A waterjet nozzle tilts about two axes that cross on the jet. This part hangs the first tilt drive from the lift slide.

From the crossing point (x sideways, y rearward, z up):
- Drive: axis along x, flange seating at x 112 from outside. Body 59.9 mm in diameter passes inward; flange 90 mm; four M5 screws on a 76 mm circle, reaching 10 mm past the seat.
- Lift slide: a flat face at y 75. Two M6 screws come through it at x 106, z 45 and 145.
- A yoke on the drive's output swings ±8°, its outer face at x 81.
- It carries 6 kg centred near the jet, and 54 N m at the drive's peak.
- The second tilt drive, part of those 6 kg, hangs on the yoke with its axis along y. Its peak puts another 54 N m on the bracket, about y.
- Wet, abrasive spray. Keep it light, since the lift carries it. 24 a year.

The drive seats on a plane square to x, and the slide's screws lie in nearly the same plane, so one flat plate can serve both: 12 mm of 6061-T6, from x 100 to 112. That leaves 19 mm to the swinging yoke, and gives the drive's M5 screws 10 mm of thread, two diameters.

The plate surrounds the drive with 20 mm of metal outside the 60 mm hole, then rises along the slide to z 160. Its rear edge is milled flat and takes both M6 screws, 18 mm deep.

Those screws stand 100 mm apart. The drive's 54 N m therefore pulls on them with about 540 N, and the 6 kg hanging 106 mm to the side adds only some 70 N of shear to each. The second drive's 54 N m turns in the plane of the slide's face and shears each screw with another 540 N, which makes about 600 N with the weight. An M6 screw of class 8.8 clamps with about 9 kN; less the 540 N of pull, friction at 0.15 still holds some 1270 N at each, so the plate does not slip. Milling the seat and the edge in one clamping keeps the tilt axis parallel to the slide.

The part in FreeCAD (millimetres):

```python
"""Tilt bracket."""

import math
import FreeCAD as App
import Part
from FreeCAD import Vector


def circle_of(count, pcd):
    turns = (math.radians(360 * k / count) for k in range(count))
    return [(pcd / 2 * math.cos(a), pcd / 2 * math.sin(a)) for a in turns]


def grid(us, vs):
    return [(u, v) for u in us for v in vs]


LIFT_DRIVE = dict(gap=65)
LIFT_AXIS = dict(plate=15)
CARRIAGE = dict(front=-165)
HEAD = dict(y=-320, pivot=1255, a_face=112, plate=12)
TILT_GEAR = dict(body=60, case=circle_of(4, 76))
EX, EY = Vector(1, 0, 0), Vector(0, 1, 0)
MIDDLE = [(0, 0)]


def prism(corners, span):
    """A polygon in (y, z), extruded along X; a corner's third number is its radius."""
    points = [Vector(span[0], c[0], c[1]) for c in corners]
    solid = Part.Face(Part.makePolygon(points + points[:1])).extrude(EX * (span[1] - span[0]))
    middle = (span[0] + span[1]) / 2
    for radius in sorted({c[2] for c in corners if len(c) > 2}):
        centres = [Vector(middle, c[0], c[1]) for c in corners if len(c) > 2 and c[2] == radius]
        edges = [e for e in solid.Edges if any(e.CenterOfMass.distanceToPoint(p) < 0.001 for p in centres)]
        solid = solid.makeFillet(radius, edges)
    return solid


def holes(axis, d, span, at=MIDDLE):
    """Plain holes; at a thread's major diameter they are tapped."""
    length = span[1] - span[0]
    if axis == "X":
        return [Part.makeCylinder(d / 2, length, Vector(span[0], u, v), EX) for u, v in at]
    return [Part.makeCylinder(d / 2, length, Vector(u, span[0], v), EY) for u, v in at]


LIFT_FACE = CARRIAGE["front"] - LIFT_DRIVE["gap"]

span = (HEAD["a_face"] - HEAD["plate"], HEAD["a_face"])
back = LIFT_FACE - LIFT_AXIS["plate"] - HEAD["y"]

bracket = prism([(-50, -50, 20), (50, -50, 20), (back, 30), (back, 160), (30, 160), (-50, 50, 20)], span)
bracket = bracket.cut(
    holes("X", TILT_GEAR["body"], span)
    + holes("X", 5, span, TILT_GEAR["case"])
    + holes("Y", 6, (back - 18, back),
            grid([HEAD["a_face"] - HEAD["plate"] / 2], (1300 - HEAD["pivot"], 1400 - HEAD["pivot"])))
)

result = bracket
Part.show(result)
```
